We need the rear cross member of a rehabilitation cycle's welded frame; it spreads the two rear feet. Take as datum the mid-plane, at the rear end face of the frame's central tube and the top of the floor plate. The central tube, 45 wide and 30 high, butts against the member's front, the floor plate is welded beneath, and a 6 mm upright plate stands on its top, 30 up.

Threaded foot bushes, 18 in diameter, enter from below 16 behind the datum and 215 to each side, and each can push up with 700 N. A power supply's plate lies on top, held by two 4.2 mm tapping screws 25 behind the datum, 28 and 196 to the left as seen by the patient, who sits in front and faces the rear. The housing leaves 256 to each side. It is used indoors; 150 a year.

The neighbours set the height at 30 mm, so width and wall are what I can choose. I take S235 rectangular tube, 50 x 30 x 2 mm. It welds readily to the rest of the frame and needs only sawing and drilling.

The worst bending is where the central tube's side ends, 192 mm in from a foot. 700 N x 0.192 m = 135 Nm, and the section modulus is about 2,900 mm³, so the stress is 47 MPa. That leaves ample reserve for the welds.

The length is 470 mm, which puts 20 mm of tube beyond each foot's centre and stays inside the housing. The 18.2 mm bush holes go through the lower wall only. Each bush can then bear against the inside of the upper wall, which stays whole there. Two 3.3 mm pilots in the top let the tapping screws cut their own threads in the 2 mm wall.

CAD program (CadQuery, mm):

```python
"""Cross tube, about its middle, which lies 25 behind the datum and 15 above it; x points forward, z up, and -y is the left of the patient, who sits in front and faces the rear."""

import cadquery as cq

SIDES = -1, 1
BASE_H = 30
TUBE_WALL = 2
TUBE_R = 4
REAR_X = -333
REAR_FOOT_X = -324
REAR_FOOT_Y = 215
CROSS_W, CROSS_L = 50, 470
BUSH_HOLE = 18.2
SUPPLY_Y = -112
SUPPLY_PLATE_PITCH = 168
SUPPLY_PILOT = 3.3


def tube(width, height, wall, radius):
    """The section of a rectangular tube."""
    bore = cq.Sketch().rect(width - 2 * wall, height - 2 * wall).vertices().fillet(radius - wall)
    return cq.Sketch().rect(width, height).vertices().fillet(radius).reset().face(bore, mode="s")


def make_cross_tube():
    body = cq.Workplane("XZ").placeSketch(tube(CROSS_W, BASE_H, TUBE_WALL, TUBE_R)).extrude(CROSS_L / 2, both=True)
    bush_holes = (
        cq.Workplane("XY", origin=(0, 0, -BASE_H / 2))
        .pushPoints([(REAR_FOOT_X - REAR_X, s * REAR_FOOT_Y) for s in SIDES])
        .circle(BUSH_HOLE / 2)
        .extrude(2 * TUBE_WALL, both=True)
    )
    supply_pilots = (
        cq.Workplane("XY", origin=(0, 0, BASE_H / 2))
        .pushPoints([(0, SUPPLY_Y + k * SUPPLY_PLATE_PITCH / 2) for k in (-1, 1)])
        .circle(SUPPLY_PILOT / 2)
        .extrude(2 * TUBE_WALL, both=True)
    )
    return body.cut(bush_holes).cut(supply_pilots)


result = make_cross_tube()
```
